This part closes the underside of a robot arm's base, before the base is bolted onto a flat pedestal.

Requirements, measured from the base's axis and its foot face:

- The base has a round recess, 155 mm across and 4 mm deep. Cover and screw heads must both stay inside it, or the foot will not sit flat.
- The opening to close is 134 mm across. A gasket ledge runs round it out to 141 mm, and the recess floor outside the ledge is bare metal.
- Six M3 threads stand in that floor on a 147 mm circle, evenly spaced from 30°.
- Load: the push of the gasket only.
- Dust and splashes, IP54.
- 500 needed a year.

Height decides this one. With 4 mm in all, a 1.5 mm sheet leaves 2.5 mm for the screws, and an M3 button head needs 1.65 mm. The foot then clears everything by about 0.8 mm.

I cut a 154 mm disc from 5052-H32 by laser, tumble it and paint it. It drops into the recess with 0.5 mm all round. Outside the 141 mm ledge it rests on metal, which sets the gasket's squeeze however hard the screws are driven.

Six 3.4 mm holes on the 147 mm circle lie outside the gasket, so no screw pierces the seal. They leave 1.8 mm to the rim, enough for screws that only hold a light cover down. Nothing needs bending or forming.

The part in FreeCAD (millimetres):

```python
"""Bottom cover. Z = 0 is the face that rests on the recess floor, 4 mm above the foot face; Z runs down, toward the pedestal."""

import math

import FreeCAD as App
import Part
from FreeCAD import Vector

COVER_D = 154
COVER_T = 1.5
COVER_PCD = 147
CLEAR = {2.5: 2.9, 3: 3.4, 4: 4.5, 5: 5.5, 6: 6.6, 8: 9, 10: 11}


def polar(radius, angle, z=0):
    return Vector(radius * math.cos(math.radians(angle)), radius * math.sin(math.radians(angle)), z)


def circle_of(bolts, start=None):
    """The (x, y) of a bolt circle; left to itself it straddles the Y axis."""
    pcd, _, count = bolts
    start = 90 + 180 / count if start is None else start
    return [tuple(polar(pcd / 2, start + 360 * k / count))[:2] for k in range(count)]


COVER_SPOTS = circle_of((COVER_PCD, 3, 6), 30)


def make_bottom_cover():
    cover = Part.makeCylinder(COVER_D / 2, COVER_T)
    holes = [Part.makeCylinder(CLEAR[3] / 2, COVER_T + 2, Vector(x, y, -1)) for x, y in COVER_SPOTS]
    return cover.cut(holes)


result = make_bottom_cover()
Part.show(result)
```
